A robot's wrist hangs in a fork, and each prong needs a sleeve that serves as pivot and carries a fast input shaft inside. We want one design for both sides, 3,000 a year. Levels run outward from the wrist's centre. The prong's wall lies from 54 to 60. Its bore is 30 mm on one side and 30.5 mm on the other. Eight M4 screws sit on a 48 mm circle. Inside the wall the sleeve enters a 30 mm bore: a reducer hub on one side, and on the other a ball bearing 30 × 42 × 7 at 46 to 53, loaded with up to 500 N. The 8 mm shaft runs in two bearings 8 × 16 × 5 and needs a seal 8 × 14 × 4 that keeps grease in the wrist. A pulley turns just outside level 63.

Hub and bearing share the same 30 mm bore, and both prongs the same screw circle, so one turned piece fits either. The spigot is 29.99 mm across and runs from 46 to 60, through the wall and into the hub or bearing. A 58 mm flange, 3 mm thick, takes the eight screws and ends at 63, clear of the pulley. In the looser bore the sleeve can shift until the wrist has centred it, and is then screwed tight.

The shaft's bearings sit at the two ends, as far apart as 17 mm allows. Between them a 14 mm bore holds the seal, pressed in from the wrist's side before the inner bearing. A rib of 12 mm bore stops both seal and outer bearing. C45 is ample: 500 N bends it by about 2 MPa. It is blackened.

The model, in OpenSCAD:

```openscad
// Pivot sleeve.

$fn = 192;

LEAD = 0.5;  // lead-in chamfer
SNUG = 0.008;  // interference of a small bearing
CLEAR_M4 = 4.5;
eps = 0.1;

PLATE_T = 3;
BELT_FLOOR = 60;
SLEEVE_D = 30;
SLEEVE_IN = 46;
SLEEVE_FLANGE = 58;
SLEEVE_PCD = 48;
SLEEVE_OUT = BELT_FLOOR + PLATE_T;
INPUT_BEARING = [8, 16, 5];
INPUT_SEAL = [8, 14, 4];
INPUT_SEAL_BACK = SLEEVE_IN + INPUT_BEARING[2] + 0.5 + INPUT_SEAL[2];

// The points (radius, level) of a row of steps (diameter, end).
function side(start, steps) = [
    for (i = [0 : len(steps) - 1])
        for (z = [i == 0 ? start : steps[i - 1][1], steps[i][1]])
            [steps[i][0] / 2, z]
];

function reversed(points) = [for (i = [len(points) - 1 : -1 : 0]) points[i]];

// The half section (radius, level) of a stepped round piece, every outer corner with its lead-in.
function turned_profile(start, outside, inside) =
    let (points = concat(side(start, outside), reversed(side(start, inside))), n = len(points))
    [
        for (i = [0 : n - 1])
            let (
                here = points[i],
                a = here - points[(i + n - 1) % n],
                b = points[(i + 1) % n] - here,
                size = min(LEAD, 0.4 * norm(a), 0.4 * norm(b))
            )
            each cross(a, b) > 0
                ? [here - a / norm(a) * size, here + b / norm(b) * size]
                : [here]
    ];

module pivot_sleeve() {
    rotate_extrude()
        polygon(turned_profile(
            SLEEVE_IN,
            [
                [SLEEVE_D - 0.01, BELT_FLOOR],
                [SLEEVE_FLANGE, SLEEVE_OUT]
            ],
            [
                [INPUT_BEARING[1] - SNUG, SLEEVE_IN + INPUT_BEARING[2]],
                [INPUT_SEAL[1], INPUT_SEAL_BACK],
                [12, SLEEVE_OUT - INPUT_BEARING[2]],
                [INPUT_BEARING[1] - SNUG, SLEEVE_OUT]
            ]
        ));
}

module screws() {
    for (k = [0 : 7])
        rotate([0, 0, 360 * k / 8])
            translate([SLEEVE_PCD / 2, 0, BELT_FLOOR - eps])
                cylinder(d = CLEAR_M4, h = PLATE_T + 2 * eps);
}

difference() {
    pivot_sleeve();
    screws();
}
```
